A vacuum oven's chamber is a square stainless tube, 286 mm inside with 32 mm corner radii and a 4 mm wall, and its rear end must be closed and sealed against full vacuum at 220 °C with a margin of at least 1.5 on yield. Seen from the front and measured from the chamber's axis, a pipe connection enters 35 mm right and 128 mm up, and a sensor connection 50 mm left and 67 mm down, both with weld ends for holes of 10.3 mm. The inside meets solvent and water vapour and is wiped clean; 400 are needed a year.

Air presses on a 286 mm square, held at its edges by the chamber wall. For a flat plate the edge stress is about 0.308 × 0.101 × 286² / t². At 4 mm that is 159 MPa, above the 145 MPa or so at which 304 yields at 220 °C. At 6 mm it is 71 MPa, a margin of 2, so I take 6 mm and need neither ribs nor a dished end with its tooling.

The material is 304 stainless, to weld to the chamber and stand the vapours. The outline is 294 mm square with 36 mm corners, flush with the tube's outside, so the welder has an even edge all round.

The plate is laser-cut, and the two 10.3 mm ports are drilled to give the weld ends a round, close fit. The upper port leaves 10 mm of plate to the chamber's inner wall. Bending is high there, so the welded joint needs a vacuum proof test.

CAD program (CadQuery, mm):

```python
"""Chamber back."""

import cadquery as cq

AXIS_Z = 300
BORE = 286
BORE_R = 32
WALL = 4
END_T = 6
SHELF_T = 2
SHELF_Z = 240
GAUGE_X = 35
PORT_Z = 428
WELD_END = 10.3
SHOE_H = 10
PROBE_X = -50
PROBE_Z = SHELF_Z - SHELF_T - SHOE_H / 2

CHAMBER_PORTS = [(GAUGE_X, PORT_Z - AXIS_Z), (PROBE_X, PROBE_Z - AXIS_Z)]

back = (
    cq.Workplane("XY")
    .box(BORE + 2 * WALL, BORE + 2 * WALL, END_T, centered=(True, True, False))
    .edges("|Z")
    .fillet(BORE_R + WALL)
    .faces(">Z")
    .workplane(origin=(0, 0, 0))
    .pushPoints(CHAMBER_PORTS)
    .hole(WELD_END)  # for weld ends of 1/8 in pipe size
)

result = back
```
